Inside an incomer cubicle, each phase needs a conductor from the breaker's upper fixed contact to its busbar. This one is for the middle phase: 80 a year, for up to 1,250 A and a fault peak of 50 kA.

The datum is the contact's rear face, 40 mm round, at the axis of its M12 thread.
- Its own busbar is 60 x 10 and lies flat, crossing overhead. The underside is 425 up, and the bolt axis 27 in front of the datum. Bolts go in from above; nobody can hold a nut below.
- Another phase's busbar, also 60 x 10, crosses directly below that one, from 205 to 215 up. Its rear edge is 3 behind the datum.
- An earthed sheet stands 273 behind. It is bent forward under the contact as a floor, 137 below the datum.
- The neighbouring phases' conductors run alongside at 275 mm pitch.

Keep 125 mm of air between phases, and 120 to earth for the 75 kV impulse, counting the metal as bare. The room is at +5 to +45 °C.

The lower busbar is in the direct way, so the conductor has to go round behind it. One copper bar with three bends does that without a joint. It is bent, drilled and tapped, and its two joint faces are silvered.

**Section 60 x 10.** 1,250 A / 600 mm² = 2.1 A/mm². Heat is the tighter limit: bare, this section carries about 985 A for a rise of 30 K, so 1,250 A bring some 30 x (1,250/985)² = 48 K. In a room at 45 °C that makes 93 °C, and the air in the closed compartment is warmer than the room by 10 K or more. At 103 °C or more, bare copper joints would be at least 13 K over their limit of 90 °C, so the bar's two joint faces are silvered; silvered joints may reach 115 °C. The compartment's air may then be at most 115 - 93 = 22 K warmer than the room; a heat run at 1,250 A in the closed cubicle has yet to show this. The wide side lies across the phases, so the bar is stiff against its neighbours: over the 360 mm upright, a fault pushes with 0.2 x 50² x 360/275 = 0.65 kN.

**Path.** From the contact the bar rises 60 mm, runs back, climbs, and returns forward under its busbar. The upright's front face is 133 mm behind the datum. This leaves 130 mm to the lower busbar and 130 to the earthed sheet. The run back passes 140 mm under that busbar. The foot's lower end is only 117 mm above the earthed floor, 3 short of the 120. A shorter foot wouldn't help, as the contact itself reaches as low. The sheet's designer is therefore asked to bond a GPO-3 board 730 x 130 x 5 onto the floor, centred under the three phases' feet, from 60 in front of the datum to 70 behind it. It takes no screws, as they would bring earth up through it. The way round its edge is then 131 mm. Without this board the bar mustn't go live.

**Ends.** The foot has a 13.5 mm hole for the bolt into the contact. The top is tapped M12 through its 10 mm, so the busbar's bolt needs no nut. Both holes sit 20 mm from the bar's end. The joint faces are the foot's front and the top's upper side; each is silvered 8 µm thick over its last 60 mm, after tapping and with the thread plugged.

**Bends.** The inside radius is 15 mm, one and a half times the thickness.

CAD program (CadQuery, mm):

```python
"""Middle dropper. The brief's datum lies at (0, 802, 850); y runs to the rear and z up."""

import cadquery as cq

CLEAR = {5: 5.5, 6: 6.6, 8: 9, 10: 11, 12: 13.5, 16: 17.5}  # clearance holes by screw size
BAR_T, BAR_R, BUS_W, BAR_END = 10, 15, 60, 20
CONTACT_Z = (575, 850)
SPOUT_END = 802
BUS_Y, BUS_Z, DROPPER_Y = 775, (1060, 1280, 1500), 940
PAD_RISE = 60

phase = 1
width = BUS_W

y, z = SPOUT_END + BAR_T / 2, BUS_Z[phase] - BAR_T
pad_top = CONTACT_Z[1] + PAD_RISE
t = BAR_T / 2

# corners of the folded bar in (y, z), inside and outside each bend
inside = [(y + t, pad_top - t), (DROPPER_Y - t, pad_top + t), (DROPPER_Y - t, z - t)]
outside = [(y - t, pad_top + t), (DROPPER_Y + t, pad_top - t), (DROPPER_Y + t, z + t)]


def at_corners(corners):
    return lambda e: any(abs(e.Center().y - u) < 0.01 and abs(e.Center().z - v) < 0.01 for u, v in corners)


# From an upper contact to the underside of its busbar.
# The joint faces, the foot's front and the top's upper side, are silvered over their last 60 mm.
bar = (
    cq.Workplane("YZ")
    .polyline([
        (y - t, CONTACT_Z[1] - BAR_END),
        outside[0],
        inside[1],
        inside[2],
        (BUS_Y - BAR_END, z - t),
        (BUS_Y - BAR_END, z + t),
        outside[2],
        outside[1],
        inside[0],
        (y + t, CONTACT_Z[1] - BAR_END),
    ])
    .close()
    .extrude(width / 2, both=True)
)
bar = bar.edges("|X").filter(at_corners(inside)).fillet(BAR_R)
bar = bar.edges("|X").filter(at_corners(outside)).fillet(BAR_R + BAR_T)

busbar_hole = (
    cq.Workplane("XY", origin=(0, BUS_Y, z - BAR_T))
    .circle(12 / 2)
    .extrude(2 * BAR_T)
)
contact_hole = (
    cq.Workplane("XZ", origin=(0, SPOUT_END + BAR_T, CONTACT_Z[1]))
    .circle(CLEAR[12] / 2)
    .extrude(BAR_T)
)

result = bar.cut(busbar_hole).cut(contact_hole)
```
